In a chemical pump's upright valve bore, this piece keeps the inlet ball in place and carries the outlet valve's seat. It also parts the chamber from the outlet above it.

Heights from the bore's floor, in mm:
- Bore: 44 diameter up to 88, 50 up to 95, 51 from 96
- Passages to the chamber: 25 diameter, at 20 and 71
- Inlet seat: ring 36 x 8 with a 22 bore, on the floor, free to float; ball 28.575
- Outlet seat: an equal ring, its top just under 106, where the next cage stands on this piece
- Flow area at least that of a 20 bore
- Up to 7 bar from above when cold, 2 bar at 100 °C, which must not load the inlet seat
- Drawn out upward with an M8 rod
- Hot acids including HF; 600 a year

Delivery pressure pushes down with 0.7 x π/4 x 50² = 1.4 kN, so the step at 88 has to take it and not the seat. The head is 18 long and rests there at under 4 MPa. The lower part hangs 0.2 clear of the floor.

- The head is 50.1 across: 0.1 of interference seals it over the 7 mm land, and the rest stays free in the 51 bore.
- A 37 waist leaves 445 mm² of ring gap in the 44 bore, against 314 for a 20 bore.
- Two 16 cross holes at each passage's height make four windows there.
- The roof, 32 over the inlet seat, stops the ball after nearly 10 of lift.
- Pockets of 36.6 x 8.1 at both ends let the seats float, with chamfers to lead them in.
- The web between the two valves, 21 thick, is tapped M8 right through for the rod.

It is turned from PTFE and cross-drilled.

The model, in build123d:

```python
"""Inlet cage. Its foot covers the inlet seat and its head carries the outlet seat. An M8 rod pulls it out.

z = 0 is its foot, 0.2 above the bore's floor. PASSAGE_Z, VALVE_FLOOR and VALVE_STEP are heights from the underside of the pump's body.
"""

from build123d import *

M8 = (8, 1.25)
PRESS = 0.1
PASSAGE_Z = (72, 123)
FLOW_D = 22  # bore of a 1 in tube
VALVE_FLOOR = 52
VALVE_STEP = 140
LOWER_D = 44
LAND_D = 50
SEAT_D = 36
SEAT_H = 8
POCKET_D, POCKET_H, POCKET_LEAD = SEAT_D + 0.6, SEAT_H + 0.1, 1  # the seat floats and centres on its ball
CAGE_BORE = 30
CAGE_ROOF = 32
WINDOW_D = 16
CAGE_FOOT = 3
INLET_HEAD_D, INLET_HEAD_H, INLET_WAIST, INLET_FOOT_D, THROAT_DEPTH = LAND_D + PRESS, 18, 37, LOWER_D - 0.4, 45
INLET_HANG = 0.2  # the inlet cage hangs clear of the floor: its head takes the delivery pressure to the step
INLET_Z, CAGE_Z = VALVE_FLOOR + INLET_HANG, VALVE_STEP + INLET_HEAD_H
INLET_H, INLET_SEAT = CAGE_Z - INLET_Z, SEAT_H - INLET_HANG
INLET_WINDOWS = [z - INLET_Z for z in PASSAGE_Z]


def rod(d, z0, z1):
    return Solid.make_cylinder(d / 2, z1 - z0, Plane.XY.offset(z0))


def rims(part, d, *heights):
    """The circular edges of diameter d at these heights."""
    return [e for e in part.edges().filter_by(GeomType.CIRCLE)
            if abs(2 * e.radius - d) < 1e-3 and any(abs(e.arc_center.Z - z) < 1e-3 for z in heights)]


def windows(z):
    """Places for two cross holes at this height."""
    return Locations(Pos(0, 0, z) * Rot(90, 0, 0), Pos(0, 0, z) * Rot(0, 90, 0))


with BuildPart() as p:
    add([rod(INLET_FOOT_D, 0, INLET_SEAT + CAGE_FOOT), rod(INLET_WAIST, 0, INLET_H), rod(INLET_HEAD_D, INLET_H - INLET_HEAD_H, INLET_H)])
    Hole(POCKET_D / 2, POCKET_H)
    Hole(CAGE_BORE / 2, INLET_SEAT + CAGE_ROOF)
    Hole(M8[0] / 2)
    with Locations((0, 0, INLET_H)):
        CounterBoreHole(FLOW_D / 2, POCKET_D / 2, POCKET_H, THROAT_DEPTH)
    chamfer(rims(p, INLET_FOOT_D, 0) + rims(p, INLET_HEAD_D, INLET_H - INLET_HEAD_H), 0.5)
    chamfer(rims(p, POCKET_D, 0, INLET_H), POCKET_LEAD)
    for z in INLET_WINDOWS:
        with windows(z):
            Hole(WINDOW_D / 2)

result = p.part
```
